Over the supply end of a three-pole fuse switch goes a hood that keeps fingers off live clips and leads switching gas upward. Heights start midway between the switch's upper and lower clips, 81 mm above the foot of its 156 mm base, depths at its mounting plate; poles are 34 mm apart. Clips 23 mm wide stand at 32 to 43.5 mm, tips 44 mm deep. Fuse blades 6 mm thick swing in from the front as far as 38.5 mm; fuse bodies sweep up to 28.7 mm. The hood stands on a 2 mm deck, front face 10.5 mm deep, with two slots 3.1 x 8.4 mm centred 17.3 mm off centre at 10 mm. Two noses, 17 mm off centre and 15 to 17.6 mm deep, reach 74.2 mm; they stand on pole walls 2.4 mm thick, which start at 41.1 mm and end 43 mm deep. The switch's side walls leave 95 mm of width above 36 mm, and kerbs leave 100.8 mm up to 10 mm. Each pole holds an arc cage 23.2 mm wide, at 31 to 47.6 mm, 50.7 to 58.8 mm deep, whose tongue, 1.2 mm wide, snaps into the middle slot of the dome's grille, 45.7 mm deep. The cover's shelves pass 61.2 mm deep, with slots for the hood's barriers from 16.9 to 18.9 mm off centre, up to 34.2 mm. Beside these the cover's own phase barriers, 16.1 mm off centre, reach in to 19 mm deep. Cable lugs 20 mm wide leave upward, 23 mm deep, and stay connected while it is fitted. Behind each lug the switch has an end grille 19.9 mm wide, up to 22.6 mm deep, in line with the hood's end wall. 50,000 yearly.

Arc heat and 690 V ask for flame-retardant, glass-filled PA6; one injection moulding joins three domes, a terminal box and two barriers.

The domes start at 29 mm, just clear of the sweeping fuse bodies, and end 60.8 mm deep, under the cover's shelves. Each has a blade slot 6.4 mm wide at its sill, which widens toward the front to lead the blade in. The wall away from the fuse is a grille of narrow slots for the gas. These are open to the front, so blades in the mould form them without slides.

Barriers 1.9 mm thick at the root rise between the poles to 74 mm deep. A tongue cut free in each one snaps through the deck, and the end wall snaps over the two noses. No screws are needed.

The end wall has three notches 22.4 mm wide, open to the rear. Slotted knock-outs close them from 23 to 40 mm deep; behind that the switch's end grilles fill them. Once the knock-outs are broken out, the notches pass over connected cables.

The part in build123d (millimetres):

```python
"""Upper hood."""

from math import radians, tan
from build123d import *

LENGTH = 156
WALL, THIN, DRAFT, PLAY = 2, 1.4, 0.5, 0.2
PITCH, MIDDLE = 34, 81
DECK, SEAT = 10.5, 17  # the hoods stand on the deck, the contacts on the seats
NOSE_Z = 15  # the hoods' end walls snap over noses on the pole walls
COPPER_T = 2
PAD_T = 4
PAD_Z = SEAT + COPPER_T
HOOD_HALF, HOOD_TOP, HOOD_WALL, FLOOR_T = 47.3, 45, 1.6, 1.5
FLOOR_HALF, FLANK_T = 50.3, 1.1
CAP_HALF, CAP_Y, CAP_BLEND = HOOD_HALF - PITCH, 29, 0.7
BLADE_SLOT, SLOT_SILL = 6.4, 22
MOUTH_Z, MOUTH_ANGLE, MOUTH_W = 44, 4.5, 11.4  # in front of the jaws the slot widens to lead the blade in
DOME_TOP, DOME_INSIDE, DOME_BACK = 60.8, 59, 47.8
DOME = [(CAP_Y, DECK), (29.5, DOME_TOP, 1), (60, DOME_TOP, 15), (60.8, DECK)]
DOME_ROOM = [(30.2, DECK), (30.7, DOME_INSIDE), (DOME_BACK, DOME_INSIDE), (50.4, DECK)]
UPPER_BOX = 39.5
BARRIER_X, BARRIER_ROOT = 17.7, 1.92
UPPER_BARRIER = [(1, DECK), (1.6, 63, 2), (11, 74, 3), (30.4, 74, 3), (31, DECK)]
TONGUE_Y, TONGUE_W, TONGUE_ROOT, SLIT_W, BARB = 10, 8, 30, 3, 0.92
GRILLE = [*[(i * 3.3, 1.9, 44) for i in range(-2, 3)], (-10.2, 2.8, 50.5), (10.2, 2.8, 50.5)]  # middle, width, start
GRILLE_Z = HOOD_TOP + 0.6
DOME_SLOT_Y = 41
KNOCKOUT_W, KNOCKOUT_Z, VENT_PITCH, VENT_W = 22.4, (PAD_Z + PAD_T, 40), 3, 1.2
BLADE_Z = 28
LIP_T = 1.8
SHELF = BLADE_Z + 35 - LIP_T


def outline(corners, mode=Mode.ADD):
    """Sketches a polygon; a third number rounds its corner."""
    with BuildSketch() as shape:
        Polygon(*[c[:2] for c in corners], align=None)
        for corner in corners:
            if len(corner) == 3:
                fillet(shape.vertices().sort_by_distance((*corner[:2], 0))[0], corner[2])
    add(shape.sketch, mode=mode)


def span(u0, u1, v0, v1):
    return [(u0, v0), (u1, v0), (u1, v1), (u0, v1)]


def side(x):
    return Plane.YZ.offset(x)


def level(z):
    return Plane.XY.offset(z)


def wall(profile, x0, x1, z, left=DRAFT, right=DRAFT):
    """A profile from x0 to x1 at height z, whose flanks lean in toward +z by their draft."""
    with BuildPart() as solid:
        with BuildSketch(side(x0 - 10)):
            outline(profile) if isinstance(profile, list) else add(profile)
        extrude(amount=x1 - x0 + 20)
        split(bisect_by=Plane((x0, 0, z), z_dir=(1, 0, -tan(radians(left)))))
        split(bisect_by=Plane((x1, 0, z), z_dir=(-1, 0, -tan(radians(right)))))
    return solid.part


def block(x0, x1, y0, y1, z0, z1, draft=DRAFT):
    """A rib or pocket that narrows from z0 to z1."""
    less, lean = abs(z1 - z0) * tan(radians(draft)), draft if z1 > z0 else -draft
    return wall([(y0, z0), (y1, z0), (y1 - less, z1), (y0 + less, z1)], x0, x1, z0, lean, lean)


def end_vents(end):
    """Notches in a hood's end wall that pass over the cables, each with a slotted knock-out on two webs, and two latch windows."""
    low, high = KNOCKOUT_Z
    with BuildSketch() as panel:
        for inset, mode in ((0, Mode.ADD), (1, Mode.SUBTRACT)):
            half = KNOCKOUT_W / 2 - inset
            outline([(-half, low + 2), (-half, high - inset, 9 - inset), (half, high - inset, 9 - inset), (half, low + 2)], mode)
        outline(span(-KNOCKOUT_W / 2, KNOCKOUT_W / 2, 0, low))
        with Locations((0, (low + high) / 2 - 0.5)), GridLocations(VENT_PITCH, 0, 4, 1):
            SlotOverall(10, VENT_W + PLAY, rotation=90)
    with BuildPart() as vents:
        with BuildSketch(Plane.XZ.offset(-end - 0.5)), GridLocations(PITCH, 0, 3, 1):
            add(panel.sketch)
        extrude(amount=HOOD_WALL + 1)
        with Locations((0, end - 1, NOSE_Z + 1.2)), GridLocations(PITCH, 0, 2, 1):
            Box(3, 2.2, 2.6)
    return vents.part


def hood_room(end, box, room, outer_from):
    """The inside of a hood's right half: terminal box and contact chambers."""
    with BuildPart() as inside:
        add(block(-1, HOOD_HALF - FLANK_T, box + THIN, end - HOOD_WALL, DECK, HOOD_TOP - HOOD_WALL))
        for x0, x1 in ((-CAP_HALF, CAP_HALF), (outer_from, PITCH + CAP_HALF)):
            add(wall(room, x0 + FLANK_T, x1 - FLANK_T, DECK))
        # A rib laps the base's pole wall and lengthens the creepage between the poles
        add(block(PITCH / 2 - 3, PITCH / 2 - 1.5, box, box + THIN + 4.5, HOOD_TOP - HOOD_WALL, DECK), mode=Mode.SUBTRACT)
    return inside.part


def tongue_slits():
    """Two slits that free a snap tongue in a barrier."""
    with BuildPart() as slits:
        for way in (-1, 1):
            y = TONGUE_Y + way * TONGUE_W / 2
            add(wall([(y, DECK), (y + way, TONGUE_ROOT), (y + way * (SLIT_W - 1), TONGUE_ROOT), (y + way * SLIT_W, DECK)], BARRIER_X - 2.2, BARRIER_X + 2.2, DECK, 3, 3))
    return slits.part


def hood(end, box, room, outer_from, cap, barrier):
    """The hood before its blade slots, grilles and bead: terminal box, three contact caps, floor, barriers with snap tongues, and vented end wall."""
    with BuildPart() as shell:
        add(wall([(box, DECK), (box + 0.3, HOOD_TOP), (end - 0.4, HOOD_TOP, 2), (end, 0.5), (end - HOOD_WALL + 0.1, 0.5), (end - HOOD_WALL, DECK)], 0, HOOD_HALF, DECK, left=0))
        with BuildSketch(level(DECK)):
            outline([(0, PLAY), (FLOOR_HALF, PLAY), (FLOOR_HALF, CAP_Y + 2), (PITCH, CAP_Y + 2), (PITCH, box + 1), (0, box + 1)])
        extrude(amount=FLOOR_T)
        for x0, x1 in ((-CAP_HALF, CAP_HALF), (outer_from, PITCH + CAP_HALF)):
            with BuildPart() as blended:
                add(wall(cap, x0, x1, DECK))
                flanks = blended.faces().sort_by(Axis.X)
                free = [flanks[-1]] if 0 < x0 < BARRIER_X else [flanks[0], flanks[-1]]
                fillet([edge for flank in free for edge in flank.edges().sort_by(Axis.Z)[1:]], CAP_BLEND)
        with BuildSketch(level(DECK)):
            with Locations((BARRIER_X, TONGUE_Y)):
                Rectangle(6, TONGUE_W + 2 * SLIT_W)
            with Locations((BARRIER_X + 6, TONGUE_Y)), GridLocations(0, TONGUE_W + SLIT_W, 1, 2):
                Rectangle(12, SLIT_W)
        extrude(amount=FLOOR_T, mode=Mode.SUBTRACT)
        x0, x1, under = BARRIER_X - BARRIER_ROOT / 2, BARRIER_X + BARRIER_ROOT / 2, DECK - WALL - 0.1
        add(wall(barrier, x0, x1, DECK))
        add(tongue_slits(), mode=Mode.SUBTRACT)
        add(hood_room(end, box, room, outer_from), mode=Mode.SUBTRACT)
        # The tongue's barb catches under the deck
        with BuildSketch(Plane.XZ.offset(-TONGUE_Y)):
            outline([(x0, DECK), (x1, DECK), (x1, under), (x1 + BARB, under), (x1 + BARB, under - 0.4), (x1 - 0.4, under - 2.8), (x0 + 0.3, under - 2.8), (x0, under)])
        extrude(amount=TONGUE_W / 2, both=True)
        split(bisect_by=Plane.YZ)
        mirror(about=Plane.YZ)
        add(end_vents(end), mode=Mode.SUBTRACT)
    return shell.part


UPPER_HOOD = (LENGTH - MIDDLE, UPPER_BOX, DOME_ROOM, PITCH - CAP_HALF)


def blade_slot(y0, y1):
    """The slot through which a blade enters a cap; it ends at y0 on the sill and at y1 in front."""
    profile = [(CAP_Y - 2, SLOT_SILL), (y0, SLOT_SILL), (y1, SHELF), (CAP_Y - 2, SHELF)]
    half = BLADE_SLOT / 2
    with BuildPart() as slot:
        add(wall(profile, -half, half, SLOT_SILL, -DRAFT, -DRAFT))
        add(wall(profile, -half - PLAY, half + PLAY, MOUTH_Z, -MOUTH_ANGLE, -MOUTH_ANGLE))
    return slot.part


with BuildPart() as upper:
    add(hood(*UPPER_HOOD, DOME, UPPER_BARRIER))
    with GridLocations(PITCH, 0, 3, 1):
        add(blade_slot(DOME_SLOT_Y - 1, DOME_SLOT_Y), mode=Mode.SUBTRACT)
        for x, w, y in GRILLE:
            add(block(x - w / 2, x + w / 2, y, DOME[-1][0] + 1, SHELF, GRILLE_Z), mode=Mode.SUBTRACT)
        add(block(-MOUTH_W / 2, MOUTH_W / 2, CAP_Y - 2, DOME_SLOT_Y + 1, DOME_TOP, DOME_TOP - 1, 50), mode=Mode.SUBTRACT)
    # Bead along the top edge
    with BuildSketch(side(0)):
        with Locations((LENGTH - MIDDLE - 1.9, HOOD_TOP - 0.9)):
            Circle(1.45)
        split(bisect_by=Plane.XZ.offset(1.3 - HOOD_TOP), keep=Keep.BOTTOM)
    extrude(amount=HOOD_HALF - 0.4, both=True)

result = upper.part
```
